Your part insulates a live brass brush guide from a motor's earthed aluminium cover, and holds it radially. Distances are from the motor's axis.

- **Guide:** rectangular tube, 7 x 10 mm, with 0.5 mm walls and 0.8 mm corners, its 10 mm side along the motor's axis, from 20.5 to 39 mm, with 3 mm cross holes through its wide sides at 28 and 34 mm. The first 3.5 mm must stay bare for a terminal.
- **Cover:** a bridge bored 17 mm from 29.3 to 33.8 mm, then 19 mm to its outer face at 34.3 mm. The wall, from about 41 mm to the surface at 45 mm, is bored 19 mm too; between the two the cover is hollow.
- **Locking:** an M4 set screw from the rear, square to the guide's axis at 30.5 mm. Its tip stops 7.6 mm from that axis.
- **Cap:** M14 x 1, threaded from 40.5 to 45 mm. It presses a 10 mm contact plate on the guide's outer end.

It carries 180 V, near a case at 90 °C. Keep 2 mm of insulation. Our moulds have no unscrewing cores. 24,000 a year.

Phenolic keeps its shape at 90 °C and can be pressed straight round the guide, so nothing is left to fit or glue. It flows into the cross holes and forms studs there, which take the cap's push.

The body runs from 24 to 45 mm, out to the cover's surface. The stem stays as moulded, tapered 1° and 0.25 mm under its bore. On the outside only the seat is turned, to 18.9 mm, because that is where it locates; the step rests on the cover's shoulder. At the guide's corners about 2.4 mm of phenolic is left.

A 4.2 mm dimple, milled afterwards, takes the set screw 0.7 mm deep, so a loose holder can neither slide nor turn, and 2.6 mm still separates screw and guide. The thread is chased after moulding, with a relief at its bottom. A 12.6 mm well leaves the guide's end 0.2 mm proud, so the plate lands on brass.

The part in build123d (millimetres):

```python
"""Brush holder.

z = 0 is the stem's inner end, 24 mm from the motor's axis; Z points outward, and Y to the motor's rear.
"""

from math import radians, tan
from build123d import *

FRAME = 90
CHAMFER = 0.5
SET_R = 30.5
SET_L = 6
BRUSH_T = 6
BRUSH_W = 9
GUIDE_WALL, GUIDE_R, GUIDE_L = 0.5, 20.5, 18.5
GUIDE_T, GUIDE_W = BRUSH_T + 2 * GUIDE_WALL, BRUSH_W + 2 * GUIDE_WALL
GUIDE_CORNER, GUIDE_PROUD = 0.8, 0.2
KEY_D, KEY_RADII = 3, (28, 34)  # cross holes that key the guide in its holder against the cap's push
HOLDER_SEAT_D, HOLDER_STEM_D, HOLDER_LEAD_IN = 19, 17, 0.3
SEAT_PLAY, STEM_PLAY = 0.1, 0.25  # the seat is turned, and the stem stays as moulded
HOLDER_R, HOLDER_STEP_R, HOLDER_DRAFT = 24, 33.8, 1
HOLDER_L = FRAME / 2 - HOLDER_R
DIMPLE_D, DIMPLE_FLOOR = 4.2, 7.6  # the set screw's tip stands 0.7 deep in it, and keeps even a slack holder from sliding out or turning
DISC_R = GUIDE_R + GUIDE_L
HOLDER_FLOOR = DISC_R - GUIDE_PROUD - HOLDER_R
CAP_D = 14
CAP_RELIEF_D = 14.2
CAP_RELIEF_L = 1.5
CAP_RELIEF_Z = HOLDER_FLOOR + 2 * GUIDE_PROUD
CAP_WELL_D = 12.6  # the moulded well round the guide's end, clear of the disc
UP = (Align.CENTER, Align.CENTER, Align.MIN)


def slope(angle):
    return tan(radians(angle))


def half_section(*points):
    """A closed (radius, z) outline, ready to revolve about Z."""
    with BuildSketch(Plane.XZ) as section:
        Polygon(*points, align=None)
    return section.sketch


def level(edges, z):
    """The edges that lie wholly at height z."""
    return [e for e in edges if all(abs((e @ t).Z - z) < 1e-4 for t in (0, 0.3, 0.6, 1))]


def holder_stem():
    """The moulded stem of a brush holder."""
    length, r = HOLDER_STEP_R - HOLDER_R, (HOLDER_STEM_D - STEM_PLAY) / 2
    with BuildPart() as stem:
        Cone(r - length * slope(HOLDER_DRAFT), r, length, align=UP)
        chamfer(level(stem.edges(), 0), CHAMFER)
    return stem.part


step, r, c = HOLDER_STEP_R - HOLDER_R, (HOLDER_SEAT_D - SEAT_PLAY) / 2, CHAMFER
with BuildPart() as holder:
    add(holder_stem())
    # Seat, and the cap's thread with its relief
    revolve(half_section((0, step), (r - HOLDER_LEAD_IN, step), (r, step + HOLDER_LEAD_IN), (r, HOLDER_L - c), (r - c, HOLDER_L), (CAP_D / 2, HOLDER_L),
                         (CAP_D / 2, CAP_RELIEF_Z + CAP_RELIEF_L), (CAP_RELIEF_D / 2, CAP_RELIEF_Z + CAP_RELIEF_L), (CAP_RELIEF_D / 2, CAP_RELIEF_Z),
                         (CAP_WELL_D / 2, CAP_RELIEF_Z), (CAP_WELL_D / 2, HOLDER_FLOOR), (0, HOLDER_FLOOR)), Axis.Z)
    with BuildSketch():
        RectangleRounded(GUIDE_T, GUIDE_W, GUIDE_CORNER)
    extrude(amount=HOLDER_L, mode=Mode.SUBTRACT)
    # Studs, where the resin fills the guide's cross holes
    with Locations(*((side * (BRUSH_T + GUIDE_WALL) / 2, 0, r - HOLDER_R) for r in KEY_RADII for side in (1, -1))):
        Cylinder(KEY_D / 2, GUIDE_WALL, rotation=(0, 90, 0))
    # Dimple for the set screw
    with Locations(Plane((0, DIMPLE_FLOOR, SET_R - HOLDER_R), z_dir=(0, 1, 0))):
        Cylinder(DIMPLE_D / 2, SET_L, align=UP, mode=Mode.SUBTRACT)

result = holder.part
```
